A depth camera has to watch a robot gripper's fingertips from above, and this bracket holds it; 200 are made a year. Datum is the midpoint between two M3 threads, 22 mm apart across the gripper's flat top. That top is 58 mm wide and runs 33 mm back and at least 50 mm forward. The camera measures 42 × 42 × 23 mm with 6 mm corners and weighs 60 g. Its centre belongs 38 mm ahead and 53 mm up, looking forward and 30° down, so that its axis meets the grip's centre line 163 mm ahead and 19 mm below the top. Two M3 threads lie in its back, 10 mm either side of centre, and its 3 mm lead leaves 12 mm above centre. Expect knocks of 50 N against furniture.

A tilted box on a slender stem is awkward to mill but simple to sinter, so the bracket is one piece of painted PA12, with the 30° built in and nothing to adjust.

The box surrounds the camera with 2.7 mm walls and 0.3 mm of play. Its rim stands 2 mm proud of the camera, so furniture meets the rim before the lens. Two screws pass through the 4 mm back, next to a 5 mm hole for the lead.

The stem is 22 mm wide and about 11 mm deep at its waist. The foot is 48 × 36 mm and 5 mm thick, reaching 40 mm ahead of the screws to resist a push forward. A rearward knock is worse, because only 8 mm of foot lies behind them: 50 N at the box's top edge, 80 mm up, gives about 33 MPa across the two holes. Sintered PA12 bears roughly 45 MPa, so the margin is modest.

The model, in FreeCAD:

```python
"""Camera post. X points forward and Z up; the datum, midway between the two threads in the gripper's top, lies at (86, 0, 19)."""

import FreeCAD as App
import Part
from FreeCAD import Vector

CLEAR = {2.5: 2.9, 3: 3.4, 4: 4.5, 5: 5.5, 6: 6.6, 8: 9, 10: 11}  # clearance holes, ISO 273
Y, Z = Vector(0, 1, 0), Vector(0, 0, 1)


def at(x, y, z, way=Z):
    """A place on a face that looks along way; holes and screws go in against it."""
    return App.Placement(Vector(x, y, z), App.Rotation(Z, way))


def holes(d, depth, places):
    cylinder = Part.makeCylinder(d / 2, depth, Vector(0, 0, -depth))
    return [cylinder.transformed(place.toMatrix()) for place in places]


def rounded(u, v, r, span):
    """A block between the limits u in X, v in Y and span in Z, with its upright edges round."""
    block = Part.makeBox(u[1] - u[0], v[1] - v[0], span[1] - span[0], Vector(u[0], v[0], span[0]))
    return block.makeFillet(r, [e for e in block.Edges if e.BoundBox.ZLength > 1])


GRIP_HALF = 19
CAMERA_LEAD = -12
CAMERA_PLACE = App.Placement(Vector(124, 0, 72), App.Rotation(Y, 120))  # the wrist camera looks along its Z


def camera_post_screws():
    return [at(86, y, GRIP_HALF + 5) for y in (-11, 11)]


def camera_screws():
    return [at(0, y, -15, -Z) for y in (-10, 10)]


def make_wrist_camera(play=0, more=0):
    return rounded((-21 - play, 21 + play), (-21 - play, 21 + play), 6, (-11, 12 + more))


case = rounded((-24, 24), (-24, 24), 8, (-15, 14))
case = case.makeFillet(3, [e for e in case.Edges if e.BoundBox.ZMax < -14])

foot = rounded((78, 126), (-18, 18), 5, (GRIP_HALF, GRIP_HALF + 5))

points = [(98, GRIP_HALF + 4), (120, GRIP_HALF + 4), (112, 36), (118, 56), (104, 60), (101, 36)]
profile = Part.makePolygon([Vector(x, -11, z) for x, z in points + points[:1]])
web = Part.Face(profile).extrude(Vector(0, 22, 0))
bends = [Vector(112, 0, 36), Vector(101, 0, 36)]
web = web.makeFillet(10, [e for e in web.Edges if any(e.CenterOfMass.distanceToPoint(p) < 0.01 for p in bends)])

part = foot.multiFuse([web, case.transformed(CAMERA_PLACE.toMatrix())]).removeSplitter()
part = part.cut(make_wrist_camera(0.3, 10).transformed(CAMERA_PLACE.toMatrix()))
drills = holes(5, 5, [CAMERA_PLACE * at(CAMERA_LEAD, 0, -15, -Z)])
drills += holes(CLEAR[3], 5, [CAMERA_PLACE * place for place in camera_screws()] + camera_post_screws())
for drill in drills:
    part = part.cut(drill)

result = part.removeSplitter()
Part.show(result)
```
